This is the moving part of a water valve in a high-pressure pump.
- It closes a flat stainless seat with a 10 mm bore; the seat's face is 14.2 mm across.
- Four plastic ribs round it leave a space 13.4 mm across at the seat, narrowing to 13.1 mm at 11 mm above it.
- A fixed stop, 3 mm across, stands 6.5 mm above the seat on the same axis. The valve should lift a quarter of its bore.
- A light spring, 7 mm inside and 8.2 mm outside, pushes it shut and must stay centred.
- Pressure on the closed valve is 290 bar. It opens and shuts 57 times a second in tap water, so mass counts.
- 48,000 a year.

A quarter of a 10 mm bore is 2.5 mm of lift, and with the stop at 6.5 mm that makes the poppet 4 mm high. Only the flange needs the full width: 12.8 mm, which covers the bore by 1.4 mm all round and leaves 0.3 mm a side to the ribs at the seat. Above it a 6.6 mm stub centres the spring and meets the stop. The whole weighs about 2 g.

Closed, it carries 29 × 129 mm² = 3.7 kN on 50 mm² of seat, or 74 MPa. The 1.5 mm flange is sheared at the bore's edge with 48 MPa, and the stub stiffens its middle. I choose 420 stainless because it can be hardened against the hammering. It is turned from round bar, with a plain flat sealing face.

The model, in FreeCAD:

```python
"""Poppet."""

import FreeCAD as App
import Part
from FreeCAD import Vector

POPPET_T = 1.5
POPPET_H = 4
POPPET = [(12.8, 0), (12.8, POPPET_T), (6.6, POPPET_T), (6.6, POPPET_H - 0.5), (5.6, POPPET_H)]

points = [Vector(0, 0, 0), *[Vector(d / 2, 0, z) for d, z in POPPET], Vector(0, 0, POPPET_H)]
profile = Part.Face(Part.makePolygon(points + [points[0]]))
result = profile.revolve(Vector(0, 0, 0), Vector(0, 0, 1), 360)

Part.show(result)
```
